Two 7 mm cables pass through the middle of a robot's forearm reducer and need a tube that keeps them off the spinning input and keeps grease out. The yearly need is 300.

Distances run rearward from the front face of the neck's web.
- Web: aluminium, 14 mm thick, with a 31 mm bore. The tube is fixed here, put in from the rear, and turns with the neck, ±200°.
- Reducer and gear: a 34 mm bore from 14 to 147, which spins from 29 on, at up to 3000 rpm.
- Shaft seal for a 32 mm shaft, fixed in the housing from 149 to 156. The tube enters it blind, from the lip's side.
- An open cable chamber begins at 179.
- Rounded cable bushes for a 27 mm bore are pushed into both mouths.

Most of the tube only has to pass through a 34 mm bore without touching, so its outside needs no grinding there. Its own bore only takes the cables and their bushes, so it can stay as drawn. Drawn tube isn't stocked 33 mm across, so I start from C45 tube of 35 x 4, which has the 27 bore, and machine the outside and the ends. The middle is turned to 33 mm, which leaves 0.5 mm all round. With the 27 bore the wall is 3 mm.

The front 14 mm is ground to 31.06, a 0.06 press in the web. The step up to 33 behind it stops against the web and sets the depth.

The seal's track is ground to 32 mm from 140 to 176, so it covers the seal with room at both sides. Drawn C45 is under 30 HRC, too soft for the lip to run on, so the track is induction-hardened to at least 45 HRC before it is ground. The hard band runs from 145 to 160, 4 mm past the seal at both sides, and is about 1 mm deep. That leaves the inside of the 2.5 mm wall tough, and stays clear of the thin rear end and its bush. Being smaller than the middle, it can be ground without touching the rest. The tube meets the lip unseen, so its last 4 mm taper to 29.2 and open the lip instead of folding it. The tube ends at 180, just inside the chamber, where the rear bush can be pushed in. The finish is blackened. Notes in the model say which surfaces are hardened and ground, and which stay as turned or as drawn.

The model, in CadQuery:

```python
"""Cable tube 4."""

import math
import cadquery as cq

PRESS = 0.02  # oversize of a shaft that is pressed in
LEAD = 0.5  # lead-in chamfer
SEAL_ENTRY, SEAL_CONE = {32: 29.2, 40: 36.8, 55: 51.3}, 4  # DIN 3760 by shaft: small end of the cone that opens a seal's lip; its length
SEAL_4 = (32, 47, 7)
NECK_WEB = 14
TUBE_4_LENGTH, TUBE_4_BORE = 180, 27
TUBE_4_SEAT = 31
TUBE_4_PRESSED = TUBE_4_SEAT + 3 * PRESS
# Ground: the front 14 mm, and the seal's track from 140 to 176. Before that the track is induction-hardened from 145 to 160,
# about 1 mm deep, to at least 45 HRC. The bore stays as drawn, and all else as turned
TUBE_4_SHAPE = ((TUBE_4_BORE / 2, 0, LEAD), (TUBE_4_PRESSED / 2, 0, 0.3), (TUBE_4_PRESSED / 2, NECK_WEB), (16.5, NECK_WEB), (16.5, 139), (16, 140), (16, TUBE_4_LENGTH - SEAL_CONE), (SEAL_ENTRY[SEAL_4[0]] / 2, TUBE_4_LENGTH), (TUBE_4_BORE / 2, TUBE_4_LENGTH, LEAD))


def chamfered(corners):
    """The corners of a turned shape; a third number chamfers that corner."""
    points = []
    for before, here, after in zip(corners[-1:] + corners[:-1], corners, corners[1:] + corners[:1]):
        for other in (before, after) if len(here) > 2 else (here,):
            share = here[2] / math.dist(here[:2], other[:2]) if len(here) > 2 else 0
            points.append((here[0] + (other[0] - here[0]) * share, here[1] + (other[1] - here[1]) * share))
    return tuple(points)


result = cq.Workplane("XZ").polyline(chamfered(TUBE_4_SHAPE)).close().revolve(360, (0, 0, 0), (0, 1, 0))
```
